This is the fixed housing in which the head of a column manipulator turns. Heights are from the column's flange face. It centres 5 mm deep in that flange's 172 mm bore and joins a 30 mm thick, 300 mm flange plate bored 172.5 mm. It holds two opposed taper roller bearings, 100 x 150 x 32, at 2 to 34 mm and 124 to 156 mm, with a 150 mm shaft seal above them. A brake disc with a 176 mm bore rests at 110 mm on six M10 screws on a 200 mm circle; a stop disc rests at 170 mm on six M6 screws on a 163 mm circle. Underneath, a small stay needs two M5 screws on a 161 mm circle. The overturning moment is about 20 kN m, with 17 kN downward. We need 100 a year.

Everything here is round and shares one axis, so the housing is turned from S355 hollow bar, which also welds well to the flange plate. A 171.9 mm pilot passes through the plate and 5 mm on into the column. Above it the body grows to 175 mm, and that step locates the plate.

Both bearing seats are 149.96 mm, a light press fit, and are ground after welding, because the weld would pull them out of round. Between them the bore narrows to 138 mm, which leaves a shoulder for each outer ring. The upper seat runs on to the top face and takes the seal as well.

Above the plate the thinnest section is 175 over 150 mm. Even the full 20 kN m there gives 83 MPa. A 222 mm collar, 14 mm thick, carries the brake disc and its M10 threads. The M6 threads stand in the middle of the 12.5 mm wall at the top.

The part in CadQuery (millimetres):

```python
"""Slew housing."""

import cadquery as cq

PITCH = {5: 0.8, 6: 1}
BORE_FIT = 0.04
FLANGE_T = 30
PILOT_D, PILOT_L = 172, 5  # the slew housing centres in the column's flange
SLEW_BEARING = (100, 150, 32)  # ISO 355 taper roller bearing 32020
SLEW_SEATS, SLEW_HOUSING_H, SLEW_COLLAR_Z = (34, 124), 170, 110
STAY_PCD = 161
VENTED_PCD = 200
STOP_DISC_PCD = 163


def tapped(d, pcd, count, z, way, depth):
    """Blind threads, drilled three pitches deeper; way is 1 for a face that looks up, -1 for down."""
    drill = round(d - PITCH[d], 1)
    deep = depth + 3 * PITCH[d]
    tool = (
        cq.Workplane("XZ")
        .polyline([
            (0, 0),
            (d / 2, 0),
            (d / 2, -way * depth),
            (drill / 2, -way * depth),
            (drill / 2, -way * deep),
            (0, -way * (deep + 0.3 * drill)),
        ])
        .close()
        .revolve(360, (0, 0), (0, 1))
        .val()
    )
    return (
        cq.Workplane("XY", origin=(0, 0, z))
        .polarArray(pcd / 2, 0, 360, count)
        .eachpoint(lambda loc: tool.moved(loc), True)
    )


seat, (low, high), top, collar = SLEW_BEARING[1] - BORE_FIT, SLEW_SEATS, SLEW_HOUSING_H, SLEW_COLLAR_Z
bore_r, pilot_r, body_r, collar_r = seat / 2, (PILOT_D - 0.1) / 2, 175 / 2, 222 / 2

# half section (radius, z), with its chamfers
section = [
    (bore_r, -PILOT_L + 1),
    (bore_r + 1, -PILOT_L),
    (pilot_r - 1, -PILOT_L),
    (pilot_r, -PILOT_L + 1),
    (pilot_r, FLANGE_T),
    (body_r, FLANGE_T),
    (body_r, collar - 14),
    (collar_r - 1, collar - 14),
    (collar_r, collar - 13),
    (collar_r, collar - 1),
    (collar_r - 1, collar),
    (body_r, collar),
    (body_r, top - 0.5),
    (body_r - 0.5, top),
    (bore_r + 1, top),
    (bore_r, top - 1),
    (bore_r, high),
    (138 / 2, high),
    (138 / 2, low),
    (bore_r, low),
]

piece = (
    cq.Workplane("XZ")
    .polyline(section)
    .close()
    .revolve(360, (0, 0), (0, 1))
    .copyWorkplane(cq.Workplane("XY", origin=(0, 0, collar)))
    .polarArray(VENTED_PCD / 2, 0, 360, 6)
    .hole(10)
    .cut(tapped(6, STOP_DISC_PCD, 6, top, 1, 12))
    .cut(tapped(5, STAY_PCD, 2, -PILOT_L, -1, 10))
)

result = piece
```
